Between a 300 °C reactor head and a magnetic stirrer drive, this part holds 200 bar and guides an 8 mm shaft. Heights run from its lower end, which presses a 10 x 16 x 1 mm silver ring in the head. The head has an M18x1.5 thread up to its top at 23 mm. A split collar, 20 mm in bore, grips from 55 to 75 mm. A pressure hood with an M22x1 male thread screws in from above onto an 18 x 20.8 mm silver ring at 78 mm. A drive housing with a 31 mm bore slips over from 75.5 mm and rests at 89 mm. Two bushes, 12 mm outside and 6 mm long, carry the shaft: a graphite one low down, and a PTFE one ending at 78 mm that must stay cooler. Hydrogen and solvents wet the inside; 120 a year.

Every joint here is round and on one axis, so the part is turned from 316 bar, with both bush seats bored true to each other.

The weakest place is the nose, 15.5 mm outside and bored to 12 mm for the graphite bush. At 200 bar its hoop stress is 20 × (7.75² + 6²)/(7.75² − 6²) = 80 MPa. The bush sits 1 mm back, so steel alone presses the silver ring.

Between the bushes the bore narrows to 9 mm, which clears the shaft and leaves a thick wall. The long neck sets the PTFE bush 49 mm above the hot head. A 19 mm hexagon from 24.5 to 52 mm takes the spanner that loads the lower ring, and above it a 25 mm shoulder lies under the collar.

The 20 mm neck fits the collar. The top widens to 30.96 mm, a hand fit for the drive housing, and contains the M22x1 thread and the seat of the upper ring.

The part in FreeCAD (millimetres):

```python
"""Drive body. Origin on the nose that presses the head's gasket."""

import math
import FreeCAD as App
import Part
from FreeCAD import Vector

LEAD_IN = 0.5
SLIP = 0.04  # off a spigot or journal that is pushed home by hand
JOINT_Z = 581
HEAD_H = 27
HEAD_TOP = JOINT_Z + HEAD_H
DRIVE_THREAD = (18, 1.5)
DRIVE_THREAD_ZS = (3.5, 21.5)
DRIVE_SEAT = 3
NECK_Z, NECK_H, NECK_D = 640, 20, 20
GASKET_T = 1
BODY_Z = JOINT_Z + DRIVE_SEAT + GASKET_T
BODY_NOSE, BODY_HEX, BODY_HEX_Z, BODY_TOP, HOOD_SEAT = 15.5, 19, HEAD_TOP + 1.5, 674, 663
BODY_HEX_TOP = NECK_Z - 3
HOOD_THREAD = (22, 1)
STIRRER_D = 8
STIRRER_BUSH = (8.3, 12, 6)
NOSE_RECESS = 1  # the graphite bush stands back from the gasket, so that steel alone presses the silver
SLEEVE_BORE = 31


def turn(start, outside, inside=()):
    """Revolves steps of (diameter or (from, to), end height[, chamfer]) about z; square outer corners get a chamfer."""
    def side(steps):
        z, points = start, []
        for d, end, *size in steps:
            first, last = d if isinstance(d, tuple) else (d, d)
            points += [(first / 2, z, *(size or [LEAD_IN])), (last / 2, end, *(size or [LEAD_IN]))]
            z = end
        return points

    ring = side(outside) + side(inside or [(0, outside[-1][1])])[::-1]
    ring = [p for p, q in zip(ring, ring[1:] + ring[:1]) if p[:2] != q[:2]]
    outline = []
    for before, corner, after in zip(ring[-1:] + ring, ring, ring[1:] + ring[:1]):
        here = Vector(0, corner[0], corner[1])
        into = here - Vector(0, before[0], before[1])
        out = Vector(0, after[0], after[1]) - here
        size = min(corner[2], math.floor(4 * min(into.Length, out.Length)) / 10)
        if corner[0] and size and abs(into.dot(out)) < 1e-6 and into.cross(out).x > 0:
            outline += [here - into * (size / into.Length), here + out * (size / out.Length)]
        else:
            outline.append(here)
    section = Part.Face(Part.makePolygon(outline + outline[:1]))
    return section.revolve(Vector(0, 0, 0), Vector(0, 0, 1), 360)


hex_z, collar, neck, seat, top = (z - BODY_Z for z in (BODY_HEX_Z, BODY_HEX_TOP, NECK_Z, HOOD_SEAT, BODY_TOP))
_, bush_d, bush_l = STIRRER_BUSH
body = turn(0, [(BODY_NOSE, DRIVE_THREAD_ZS[0], 0.3), (DRIVE_THREAD[0], DRIVE_THREAD_ZS[1], 1), (BODY_NOSE, hex_z), (21.5, collar), (25, neck - 0.1), (NECK_D, neck + NECK_H), (SLEEVE_BORE - SLIP, top)],
            [(bush_d, NOSE_RECESS + bush_l, 0.3), (STIRRER_D + 1, seat - bush_l, 0), (bush_d, seat, 0.3), (HOOD_THREAD[0] - HOOD_THREAD[1], seat + 3, 0), (HOOD_THREAD[0], top, 0)])

hex_r = BODY_HEX / 2 / math.cos(math.radians(30))
corners = [Vector(hex_r * math.cos(math.radians(60 * i)), hex_r * math.sin(math.radians(60 * i)), hex_z) for i in range(6)]
hexagon = Part.Face(Part.makePolygon(corners + corners[:1])).extrude(Vector(0, 0, collar - hex_z))
flats = Part.makeCylinder(SLEEVE_BORE / 2, collar - hex_z, Vector(0, 0, hex_z)).cut(hexagon)
body = body.cut(flats).removeSplitter()

result = body
Part.show(result)
```
